This plate joins a router's upright ram to the beam that it travels along. The datum is the centre of four flanged guide blocks, on their mounting faces. The blocks, 97 mm long and 90 high, sit at ±219 across and ±100 up, each with M10 threads at 52 x 72. On the plate's front, two 80 mm square bars are welded at ±108; they carry the ram's blocks at ±100 across, 245 and 505 up, on M8 screws put in from behind. A 24 mm drive shelf stands out behind, its underside at 185, held by four M10 screws at ±35 and ±166. Cables pass at (-215, 392) through a 68 x 60 window. From behind, M10 screws hold the ball nut's block at ±46 across, 303 and 335 up, and the balance cylinder's bracket at 203 and 251 across, 327 and 363 up; two M6 screws hold the cable chain's post at -229 and -207 across, 515 up. The leads of three switches, which stand in front of the plate, at 162 across, 365, 390 and 450 up, and oil lines at (±100, 375) and (14, 358) pass through 12.5 mm holes. Threads in the back take a junction box (M4, at 183 and 233 across, 258 up) and an oil distributor (M5, at 0 across, 397 and 483 up). An air regulator sits on the right edge, on M5 threads 10 mm in front of the datum, 339 and 359 up. Rubber buffers stop the plate's side edges. The tool takes 1 kN, 1,120 mm below the datum, and the ram's 2.1 kN hangs 355 mm in front. 40 a year.

The plate must hold two sets of guide blocks true to each other, so it is welded to its bars first and milled afterwards. It is S235, plasma-cut, 30 mm thick, 540 wide and 727 high. The width just covers the blocks, so the plate's edge meets the buffers first.

Behind, 5 mm is milled away up to 145 mm above the datum. The step left there rests on the upper blocks' edges and carries the weight, instead of the screws. A second groove, 24.5 mm high, takes the shelf's edge.

The weakest section is that groove: 25 mm thick, less four 11 mm holes. Tool load and overhanging weight give about 2.05 kN m there, or 40 MPa in the plate alone; the welded bars lower it. The M8 screws' heads sit in 4.5 mm counterbores.

The part in FreeCAD (millimetres):

```python
"""Carriage plate. Its back has a seat for the X blocks, with a shoulder that rests on the upper pair, and a groove for the shelf."""

import math
import FreeCAD as App
import Part
from FreeCAD import Vector

RIGHT, BACK = Vector(1, 0, 0), Vector(0, 1, 0)
BOTH = (-1, 1)


def row(count, pitch, middle=0):
    """Evenly spaced places about a middle."""
    return [middle + (k - (count - 1) / 2) * pitch for k in range(count)]


def corners(a, b, middle=(0, 0)):
    return [(middle[0] + i * a, middle[1] + j * b) for i in BOTH for j in BOTH]


PITCH = {3: 0.5, 4: 0.7, 5: 0.8, 6: 1, 8: 1.25, 10: 1.5, 12: 1.75, 16: 2, 20: 2.5}  # ISO 261 coarse
CLEAR = {3: 3.4, 4: 4.5, 5: 5.5, 6: 6.6, 8: 9, 10: 11, 12: 13.5, 16: 17.5}  # ISO 273 medium
SINK = {5: (10, 5.5), 6: (11, 6.5), 8: (15, 8.5), 10: (18, 10.5)}  # DIN 974 counterbores: across, deep
SKIM = 0.5  # the groove is this much higher than the shelf is thick
SEAT_STOCK = 5
BLOCK_HOLES = (20, 20)
WIDE_BLOCK_W = 90
WIDE_BLOCK_HOLES = (36, 26)
X_RACK_PAD = (30, 20, 15)
DRIVE_UP = 45  # from the rack's seat to the reducer's face
OIL_HOLE = 12.5
DISTRIBUTOR_BOLT = 43
Z_BUFFER = (30, 45, 8)
Z_BUFFER_L = Z_BUFFER[1]
FOOT_T = 24
BEAM_Z = 1550
BEAM = (450, 250, 10, 15)
X_RAIL_Z = 100
X_RACK_Z = BEAM[1] / 2 + X_RACK_PAD[1] - SEAT_STOCK
CARRIAGE_HALF, CARRIAGE_FROM, CARRIAGE_TO, CARRIAGE_T = 270, -155, 572, 25
X_BLOCK_X, Z_RAIL_X, Z_BLOCK_ZS = 219, 100, (245, 505)
Z_BLOCK_SINK = 4.5
OIL_Z = 375
DISTRIBUTOR_Z = 440
SHELF_Z = X_RACK_Z + DRIVE_UP
SHELF_T = FOOT_T
SHELF_BOLT_XS = (-166, -35, 35, 166)
Z_SWITCHES = [(162, 365), (162, 390), (162, 450)]  # home, top limit, bottom limit
LOOM_WINDOW, LOOM_X, LOOM_Z = (68, 60, 12), -215, 392
CARRIAGE_BOX = (208, 258)
CYLINDER_X = 227
CYLINDER_Z = 340
PERCH = (100, 210, 26)
PERCH_BOLT = (24, 18)
REGULATOR_Y, REGULATOR_Z, REGULATOR_BOLT_ZS = (SEAT_STOCK - CARRIAGE_T) / 2, 315, (24, 44)
MAST_X = -218
MAST_Z = 515
MAST_BOLT = 11
Z_DOWN = 14
RAM_Z = 1100
NUT_PORT = (14, 48, 7)
NUT_BLOCK_BOLTS = corners(46, 16, (0, -32))
THRUST_FROM = 860
NUT_TOP = THRUST_FROM - Z_DOWN - Z_BUFFER_L
BOX_BOLTS = [(-25, 0), (25, 0)]


def on_x(x, spots):
    return [(x, y, z) for y, z in spots]


def on_y(y, spots):
    return [(x, y, z) for x, z in spots]


def block(x0, x1, y0, y1, z0, z1):
    return Part.makeBox(x1 - x0, y1 - y0, z1 - z0, Vector(x0, y0, z0))


def rounded_block(width, height, radius, x, z):
    """A block through the plate's thickness, with its corners rounded."""
    body = block(x - width / 2, x + width / 2, -CARRIAGE_T, SEAT_STOCK, z - height / 2, z + height / 2)
    return body.makeFillet(radius, [e for e in body.Edges if e.BoundBox.YLength > 1])


def holes(points, way, d, depth):
    """Plain holes into a face that looks that way."""
    return [Part.makeCylinder(d / 2, depth, Vector(*p), way * -1) for p in points]


def drilled(points, way, d, depth):
    """Blind holes that end in the drill's point."""
    tip = d / 2 / math.tan(math.radians(59))
    points_of_drill = [Part.makeCone(d / 2, 0, tip, Vector(*p) - way * depth, way * -1) for p in points]
    return holes(points, way, d, depth) + points_of_drill


def tapped(points, way, size, depth):
    """Blind threads, with the tapping drill three pitches deeper."""
    drill = drilled(points, way, round(size - PITCH[size] + 0.01, 1), depth + 3 * PITCH[size])
    return drill + holes(points, way, size, depth)


X_BLOCK_BOLTS = [spot for middle in corners(X_BLOCK_X, X_RAIL_Z) for spot in corners(*WIDE_BLOCK_HOLES[::-1], middle)]
Z_BLOCK_BOLTS = [spot for s in BOTH for z in Z_BLOCK_ZS for spot in corners(*BLOCK_HOLES, (s * Z_RAIL_X, z))]
NUT_Z = NUT_TOP + RAM_Z - BEAM_Z
NUT_SCREWS = [(x, NUT_Z + z) for x, z in NUT_BLOCK_BOLTS]
PERCH_SCREWS = corners(*PERCH_BOLT, (0, PERCH_BOLT[1] - PERCH[2] / 2))
PERCH_BOLTS = [(CYLINDER_X + x, CYLINDER_Z + z) for x, z in PERCH_SCREWS]
SHELF_BOLTS = [(x, SHELF_Z + SHELF_T / 2) for x in SHELF_BOLT_XS]
MAST_BOLTS = [(s * MAST_BOLT, 0) for s in BOTH]
POST_BOLTS = [(MAST_X + x, MAST_Z + z) for x, z in MAST_BOLTS]
REGULATOR_BOLTS = [(REGULATOR_Y, REGULATOR_Z + z) for z in REGULATOR_BOLT_ZS]
X_SHOULDER = X_RAIL_Z + WIDE_BLOCK_W / 2

thick = CARRIAGE_T + SEAT_STOCK
oil_holes = [(-Z_RAIL_X, OIL_Z), (Z_RAIL_X, OIL_Z), (NUT_PORT[0], NUT_Z + NUT_PORT[2])]

plate = rounded_block(2 * CARRIAGE_HALF, CARRIAGE_TO - CARRIAGE_FROM, 8, 0, (CARRIAGE_FROM + CARRIAGE_TO) / 2)
plate = plate.cut(rounded_block(*LOOM_WINDOW, LOOM_X, LOOM_Z))
for z0, z1 in ((CARRIAGE_FROM, X_SHOULDER), (SHELF_Z, SHELF_Z + SHELF_T + SKIM)):
    plate = plate.cut(block(-CARRIAGE_HALF, CARRIAGE_HALF, 0, SEAT_STOCK, z0, z1))

cuts = []
for spots, d in ((X_BLOCK_BOLTS + PERCH_BOLTS + NUT_SCREWS + SHELF_BOLTS, CLEAR[10]), (Z_BLOCK_BOLTS, CLEAR[8]), (POST_BOLTS, CLEAR[6]), (Z_SWITCHES + oil_holes, OIL_HOLE)):
    cuts += holes(on_y(SEAT_STOCK, spots), BACK, d, thick)
cuts += holes(on_y(SEAT_STOCK, Z_BLOCK_BOLTS), BACK, SINK[8][0], Z_BLOCK_SINK)
cuts += tapped([(CARRIAGE_BOX[0] + x, SEAT_STOCK, CARRIAGE_BOX[1]) for x, _ in BOX_BOLTS], BACK, 4, 12)
cuts += tapped([(0, SEAT_STOCK, z) for z in row(2, 2 * DISTRIBUTOR_BOLT, DISTRIBUTOR_Z)], BACK, 5, 10)
cuts += tapped(on_x(CARRIAGE_HALF, REGULATOR_BOLTS), RIGHT, 5, 12)

result = plate.cut(cuts).removeSplitter()
Part.show(result)
```
